We need 30 a year of a carrier that holds two circuit boards on the back of a robot's upright, a 60 mm wide face with two vertical slots 8.2 mm wide, 15 mm either side of its middle, that take M5 nuts. The boards measure 120 x 100 mm with holes on 92 x 90 mm, and 85 x 56 mm with holes on 58 x 49 mm, one pair of them 3.5 mm from a short edge, and both stand on 6 mm standoffs with M2.5 studs 6 mm long. Between the ribs above and below there are 146 mm of height, and inside the back shell 280 mm of width; the boards weigh under 0.5 kg, and plugging a cable in pushes with about 20 N at the outer edge.

Side by side the boards need 205 mm of width and 100 mm of height, so a flat plate of 246 x 120 mm holds both inside the room given. It is laser-cut from 5052 sheet, and needs no bend.

At 3 mm thick, an M2.5 thread has over six turns, so the standoffs screw straight into the plate without nuts. A 20 N push at the edge, 93 mm beyond the upright, bends it by about 0.3 mm.

The studs stick out 3 mm behind the plate, which would foul the upright. The inner holes of both boards therefore lie exactly 15 mm from the middle, where the stud ends dip into the slots. Two 5.5 mm holes, diagonally placed 30 mm across and 66 mm up, fix the tray, one to each slot; two screws so far apart also keep it from turning.

The model, in FreeCAD:

```python
"""Tray, drawn lying flat: y runs up the upright, and the face at z = 0 lies against it."""

import FreeCAD as App
import Part
from FreeCAD import Vector

CLEARANCE = {2: 2.4, 2.2: 2.6, 2.5: 2.9, 2.9: 3.4, 3: 3.4, 4: 4.5, 5: 5.5, 6: 6.6, 8: 9}
SHEET_T = 3
SLOT_AT = 15
TRAY_SIZE = (246, 120)
TRAY_SCREW_Z = 33
POWER_BOARD_HOLES = (92, 90)
POWER_BOARD_X = 61
COMPUTER, COMPUTER_HOLES, COMPUTER_X = (85, 56), (58, 49), -54


def grid(xs, ys):
    return [Vector(x, y, 0) for x in xs for y in ys]


def both(size):
    return -size, size


def drill(spots, d):
    return [Part.makeCylinder(d / 2, SHEET_T, spot) for spot in spots]


def rounded_plate(size, thick, corner):
    sheet = Part.makeBox(size[0], size[1], thick, Vector(-size[0] / 2, -size[1] / 2, 0))
    upright = [e for e in sheet.Edges if e.BoundBox.ZLength > thick / 2]
    return sheet.makeFillet(corner, upright)


POWER_BOARD_SCREWS = grid(both(POWER_BOARD_HOLES[0] / 2), both(POWER_BOARD_HOLES[1] / 2))
COMPUTER_SCREWS = grid((COMPUTER[0] / 2 - 3.5, COMPUTER[0] / 2 - 3.5 - COMPUTER_HOLES[0]), both(COMPUTER_HOLES[1] / 2))
TRAY_HOLES = dict(spine=drill([Vector(x, y, 0) for x, y in zip(both(SLOT_AT), both(TRAY_SCREW_Z))], CLEARANCE[5]),
                  power=drill([s + Vector(POWER_BOARD_X, 0, 0) for s in POWER_BOARD_SCREWS], 2.5),
                  computer=drill([s + Vector(COMPUTER_X, 0, 0) for s in COMPUTER_SCREWS], 2.5))

result = rounded_plate(TRAY_SIZE, SHEET_T, 6)
for holes in TRAY_HOLES.values():
    result = result.cut(holes)
Part.show(result)
```
